A driving camera looks out through a triangular opening in a robot's printed nylon front cover, and this pane closes the opening against rain and dust. From the opening's lowest corner, the two upper corners lie 52.5 mm up and 51.7 mm to either side, measured in the pane's plane. The camera's axis passes 30 mm above the lowest corner. Round the opening the cover has a flat pad that reaches 9 mm out from the edge and is 5 mm thick; the pane may be let into it, but mustn't stand proud. It carries no load. The robot works outdoors, and 20 panes are needed a year.

A camera needs a clear, flat pane, and nothing here bears on it. Cast acrylic, lightly tinted, suits that: a laser cuts it with a clean edge, so no tool is needed for 20 a year.

The pane overlaps the opening by 6 mm on every side, which gives a land to bond it on and leaves about 3 mm of the 9 mm pad as a rim. That makes it a triangle 132 mm wide and 67 mm tall. At 2 mm thick it can be let in flush, with 3 mm of the pad left under it. The corners are rounded to 1 mm, so that they don't chip or catch in the recess.

The part in OpenSCAD (millimetres):

```openscad
// Front window. The origin is the pane's lowest corner before rounding, 8.5 mm below the opening's; y runs up the pane, and z out of the cover.

$fn = 96;

WINDOW_T = 2;
VEE_WINDOW = [[-66, 67], [0, 0], [66, 67]];
CORNER_R = 1;

// A closed outline with its outer corners rounded.
module outline(points, radius) {
    offset(r = radius)
        offset(delta = -radius)
            polygon(points);
}

module pane() {
    linear_extrude(height = WINDOW_T)
        outline(VEE_WINDOW, CORNER_R);
}

pane();
```
